A warning beacon of 0.35 kg hangs under the front of a rail cart, with its axis 62 behind the inner face of an upright end plate; it needs a support on that plate. The beacon's round mounting flange is 120 across and bolts up from below with three M4 screws on a 109 circle, one of them pointing straight away from the end plate. A 6 mm cable enters from above, through the middle. Expect vibration and dust; 60 a year.

With only 3.5 N to carry, stiffness under vibration and thread length matter more than strength. I choose a flat S235 plate 6 thick, laser-cut, with three M4 threads tapped straight into it. The beacon can then be changed from below with one key, and no loose nuts lie on top.

The outline follows the flange: a half round of 66 radius, 6 larger than the flange, running into a straight part 132 wide that meets the end plate. That full width is the weld, and it resists both nodding and twisting. At 62 from the plate, the 120 flange keeps 2 clear of it. That leaves no room for a fillet underneath, whose leg of about 4 would foul the flange, so the weld runs along the top only. Beacon and bracket (0.7 kg) together load it with 0.6 N m; even ten times that puts only about 30 N/mm² into a throat of 3 over the 132.

A 24 hole in the middle passes the 6 cable with plenty of room, so its edge does not rub the sheath.

The model, in build123d:

```python
"""Beacon bracket. The origin lies on the beacon's axis, halfway through the plate's thickness; z is up, and the end plate's inner face is at y = -62."""

import math
from build123d import *

DECK_L = 3600
OVERHANG = 8
SKIN_T = 10
INSIDE_Y = DECK_L / 2 - OVERHANG - SKIN_T
BEACON_AT = (351, -1720)
BEACON_PCD = 109
BRACKET_T = 6


def polar(radius, count, start=0):
    return [(radius * math.cos(math.radians(start + 360 * k / count)), radius * math.sin(math.radians(start + 360 * k / count))) for k in range(count)]


reach = BEACON_AT[1] + INSIDE_Y
with BuildPart() as bracket:
    with BuildSketch():
        Circle(reach + 4)
        Rectangle(2 * reach + 8, reach, align=(Align.CENTER, Align.MAX))
        split(bisect_by=Plane.XZ.offset(reach), keep=Keep.BOTTOM)
        Circle(12, mode=Mode.SUBTRACT)
        with Locations(*polar(BEACON_PCD / 2, 3, 90)):
            Circle(4 / 2, mode=Mode.SUBTRACT)
    extrude(amount=BRACKET_T / 2, both=True)

result = bracket.part
```
